- Carries the large gear of a helical stage and plugs into a worm to drive it. Datum: the joint face between the two gearboxes; minus is toward the worm.
- Worm socket: 14.04 mm bore from -5 to -38 mm, keyway 5 mm wide and 16.3 mm across from -5 to -32 mm. The worm has its own bearings, and the joint must pull apart by hand.
- Lip seal on a 15 mm track, -1 to 6 mm.
- Ball bearing 15 x 35 x 11 mm, from 8 to 19 mm.
- Gear: 16 mm bore, 13 mm wide, from 24 to 37 mm, with a 5 x 5 x 12 mm key.
- Ball bearing 12 x 28 x 8 mm, from 39.5 to 47.5 mm. The housing closes at 48 mm.
- 7.7 Nm at 457 rpm in both directions; 60 N of gear thrust either way.
- Runs in oil. We need 6,000 yearly.

Five neighbours sit on this shaft, so it steps down both ways from one 20 mm collar. The small bearing and gear go on from one end, the larger bearing from the other. The collar, 5 mm wide, stops both the gear and the larger bearing.

C45 is turned from both ends, its keyseats are milled, and all seats are ground between centres so that they share one axis. The weakest loaded section is the plug end at its 3 mm deep keyseat. Counted as an 11 mm round, it sees 16 x 7,700 / (pi x 11³) = 29 MPa, so plain C45 is strong enough. At about 200 HB it is too soft under the seal's lip, though: the track, from -1 to 6 mm, must be induction hardened to at least 45 HRC before it is ground.

The plug end is 13.98 mm, which leaves 0.06 mm in the socket. A tight fit would make two sets of bearings fight over one axis, and it would not pull apart. A 1.5 mm ramp up to the 15 mm track leads the seal on.

The gear seat is 16.02 mm for a light press. A circlip groove beyond the gear takes only the 60 N of thrust.

CAD program (OpenSCAD, mm):

```openscad
// Gear shaft.

$fn = 96;

EDGE = 0.5;
SNUG = 0.02;
TIGHT = 0.01;
STAGE_BEARING_BORE = 15;
STAGE_BEARING_W = 11;
PILOT_BEARING_BORE = 12;
PILOT_BEARING_W = 8;
GEAR_CLIP_BORE = 15.2;
GEAR_CLIP_D = 20;
SHAFT_GROOVE_W = 1.1;
// Keys: [w, h, length, in_shaft]
SHORT_KEY = [5, 5, 12, 3];
LONG_KEY = [5, 5, 20, 3];
GEAR_W = 13;
SHAFT_D = 14;
SHAFT_LENGTH = 30;
B14_SPIGOT = 3;
STAGE_COVER_T = 11;
STAGE_BEARING_Z = 8;
PILOT_Z = 28.5;
GEAR_Z = 24;
GEAR_BORE = 16;
COLLAR_D = 20;
PILOT_START = STAGE_COVER_T + PILOT_Z;

// One end of a step, from its face inwards: chamfered, or ramped if the step is low.
function corner(d, other, z, way) =
    d < other ? [[d, z]]
    : d - other > 3 * EDGE ? [[d - 2 * EDGE, z], [d, z + way * EDGE]]
    : [[d, z + way * 3 * EDGE]];

function reversed(points) = [for (i = [len(points) - 1 : -1 : 0]) points[i]];

// Outline [diameter, z] of a shaft from its [diameter, end] steps: corners chamfered, low steps ramped.
function stepped(start, steps) = [
    for (i = [0 : len(steps) - 1])
        let (
            d = steps[i][0],
            before = i > 0 ? steps[i - 1][0] : 0,
            after = i < len(steps) - 1 ? steps[i + 1][0] : 0,
            from = i > 0 ? steps[i - 1][1] : start,
            end = steps[i][1]
        )
        each concat(corner(d, before, from, 1), reversed(corner(d, after, end, -1)))
];

GEAR_SHAFT_OUTLINE = stepped(-B14_SPIGOT - SHAFT_LENGTH, [
    [SHAFT_D - SNUG, -B14_SPIGOT],
    [STAGE_BEARING_BORE + TIGHT, STAGE_BEARING_Z + STAGE_BEARING_W],
    [COLLAR_D, GEAR_Z],
    [GEAR_BORE + 2 * TIGHT, PILOT_START],
    [PILOT_BEARING_BORE + TIGHT, PILOT_START + PILOT_BEARING_W]
]);

// Revolves [diameter, z] points about z.
module revolved(outline) {
    rotate_extrude()
        polygon([for (p = outline) [p[0] / 2, p[1]]]);
}

// All that lies between an outline and the axis.
module turned(outline) {
    revolved(concat([[0, outline[0][1]]], outline, [[0, outline[len(outline) - 1][1]]]));
}

module tube(bore, d, start, end) {
    revolved([[bore, start], [d, start], [d, end], [bore, end]]);
}

module make_key(key) {
    w = key[0];
    h = key[1];
    length = key[2];
    linear_extrude(height = h)
        hull()
            for (side = [-1, 1])
                translate([side * (length - w) / 2, 0])
                    circle(d = w);
}

module keyseat(d, key, z) {
    translate([d / 2 - key[3], 0, z])
        rotate([0, 90, 0])
            make_key(key);
}

clip_z = GEAR_Z + GEAR_W;

difference() {
    turned(GEAR_SHAFT_OUTLINE);
    tube(GEAR_CLIP_BORE, GEAR_CLIP_D, clip_z, clip_z + SHAFT_GROOVE_W);
    keyseat(SHAFT_D, LONG_KEY, -B14_SPIGOT - SHAFT_LENGTH / 2);
    keyseat(GEAR_BORE, SHORT_KEY, GEAR_Z + GEAR_W / 2);
}
```
